- Carries the blades of a blender base and turns them at 20,000 rpm; 1 N m at a jam.
- Datum: the face that the blades sit against, z = 0, z toward the motor.
- Blades and washer: a stack from z 0 to −3.8, with holes of 8.1 mm diameter and 5.6 across two flats. They must never come off in the food.
- Lip seal: z 2.7 to 6.7, for a 10 mm shaft; lips 9.7 mm free, near z 3.9 and 6.2. The shaft enters it motor end first.
- Two bearings: 6 mm bore, z 8.2 to 14.2 and 14.7 to 20.7, a spacer between; inner rings 10.2 mm outside.
- Drive nut: M5 × 0.8 left-hand, threaded from z 21.9 to 26.4, clamping the inner rings.
- Side load: 32 N at z −10.8.
- Juice and water at the blade end.
- 100,000 a year.

The seal rubs at 10.5 m/s, so the shaft needs a hard surface that doesn't rust: stainless 420, cold-headed, with the 10 mm track induction-hardened and ground. A 28° cone runs from the track down to 8.4 mm, below the lips' 9.7, and opens them without a cut. Its small end is the shoulder for the inner rings.

The journal is 6.004 mm, a light press fit, and ends 0.5 mm short of the upper ring's face, so that the nut clamps the ring. The M5 thread is rolled; at a jam its 4.0 mm root sees about 80 MPa in shear.

The blades sit on an 8 mm tail with flats 5.5 apart, against a collar of 13 mm. The collar is 1.2 mm thick, leaves 1.5 mm to the seal for rinsing, and rests on the anvil while the tail is riveted. The tail's end stays soft and has a 3.5 mm bore, so it rolls over into a 9.5 mm head.

The model, in FreeCAD:

```python
"""Shaft. The blades' shoulder is z = 0. Before riveting, the head's metal is a longer, hollow tail."""

import math

import FreeCAD as App
import Part
from FreeCAD import Vector

SEAL_STEP = 1.2
STEP_RELIEF = 0.3
PLATE_T = 0.5
HUB_TOP = 26
THREAD_D, THREAD_PITCH, SHAFT_TOP = 5, 0.8, 32  # ISO 261 M5, left-hand, so that driving tightens it
END_DISH_D, END_DISH = 3.4, 0.2
BEARING_BORE = 6
BEARING_W = 6
JOURNAL_D = BEARING_BORE + 0.004
SEAL_BORE = 10
SEAL_W = 4
SHOULDER_D, SEAL_LEAD_IN = 8.4, 1.5  # the cone that opens the lips, to ISO 6194-1
SPACER_T = 0.5
LEAD_IN, JOURNAL_SHORT = 0.5, 0.5
KEY_D = 8
KEY_AF = 5.5
RIVET_D, RIVET_H, RIVET_BORE, RIVET_SINK = 9.5, 1, 3.5, 1  # hollow end, rolled over the washer
COLLAR_D, COLLAR_T, RINSE_GAP = 13, 1.2, 1.5  # the collar carries the blades, and rests on the anvil for riveting
WASHER_T = 0.8
BLADE_T = 1.5
BEARING_TOP = HUB_TOP - PLATE_T
BEARING_SEAT = BEARING_TOP - 2 * BEARING_W - SPACER_T
SEAL_SEAT = BEARING_SEAT - STEP_RELIEF - SEAL_STEP
NOSE = SEAL_SEAT - SEAL_W
SHOULDER = NOSE - RINSE_GAP - COLLAR_T
FLAT_Z = SHOULDER - BLADE_T
CROSS_Z = FLAT_Z - BLADE_T
RIVET_Z = CROSS_Z - WASHER_T
JOURNAL_TOP = BEARING_TOP - JOURNAL_SHORT
THREAD_START = JOURNAL_TOP + THREAD_PITCH
THREAD_BLANK_D = THREAD_D - 0.65 * THREAD_PITCH


def rounded(corners):
    """A face in the XZ plane from corners (x, z) or (x, z, radius). The first corner is sharp."""
    points = [Vector(c[0], 0, c[1]) for c in corners]
    edges = []
    last = points[0]
    for i in range(1, len(corners)):
        point = points[i]
        if len(corners[i]) == 2:
            edges.append(Part.LineSegment(last, point).toShape())
            last = point
            continue
        radius = corners[i][2]
        back = (points[i - 1] - point).normalize()
        ahead = (points[(i + 1) % len(points)] - point).normalize()
        half = back.getAngle(ahead) / 2
        start = point + back * (radius / math.tan(half))
        end = point + ahead * (radius / math.tan(half))
        middle = point + (back + ahead).normalize() * (radius / math.sin(half) - radius)
        edges.append(Part.LineSegment(last, start).toShape())
        edges.append(Part.Arc(start, middle, end).toShape())
        last = end
    edges.append(Part.LineSegment(last, points[0]).toShape())
    return Part.Face(Part.Wire(edges))


def turned(corners):
    """A solid of revolution about z from corners (r, z) or (r, z, radius)."""
    return rounded(corners).revolve(Vector(0, 0, 0), Vector(0, 0, 1), 360)


def double_d(length):
    """The key, from z = 0 down."""
    rod = Part.makeCylinder(KEY_D / 2, length, Vector(0, 0, -length))
    return rod.common(Part.makeBox(2 * KEY_D, KEY_AF, length, Vector(-KEY_D, -KEY_AF / 2, -length)))


riveted = True

seat, journal, neck, top = (z - SHOULDER for z in (BEARING_SEAT, JOURNAL_TOP, THREAD_START, SHAFT_TOP))
land_r, journal_r, neck_r, bore_r, grip = SEAL_BORE / 2, JOURNAL_D / 2, THREAD_BLANK_D / 2, RIVET_BORE / 2, SHOULDER - RIVET_Z
head = turned([(bore_r, -grip), (RIVET_D / 2, -grip), (RIVET_D / 2 - 0.3, -grip - RIVET_H, 0.9), (bore_r, -grip - RIVET_H, 0.9)])
tail_area = double_d(1).Volume - math.pi * bore_r ** 2
tail_length = grip + (0 if riveted else head.Volume / tail_area)
bore = Part.makeCylinder(bore_r, tail_length - grip + RIVET_SINK, Vector(0, 0, -tail_length))
tail = double_d(tail_length).cut(bore)

shaft = turned([
    (0, 0), (COLLAR_D / 2, 0, 0.2), (COLLAR_D / 2, COLLAR_T, 0.2), (land_r, COLLAR_T),
    (land_r, seat - SEAL_LEAD_IN, 1), (SHOULDER_D / 2, seat), (journal_r, seat),
    (journal_r, journal - LEAD_IN), (journal_r - 0.2, journal), (neck_r, journal), (neck_r, neck),
    (THREAD_D / 2, neck), (THREAD_D / 2, top - LEAD_IN), (THREAD_D / 2 - LEAD_IN, top),
    (END_DISH_D / 2, top), (END_DISH_D / 4, top - END_DISH), (0, top - END_DISH),
]).fuse(tail)
if riveted:
    shaft = shaft.fuse(head)

result = shaft.removeSplitter()
Part.show(result)
```
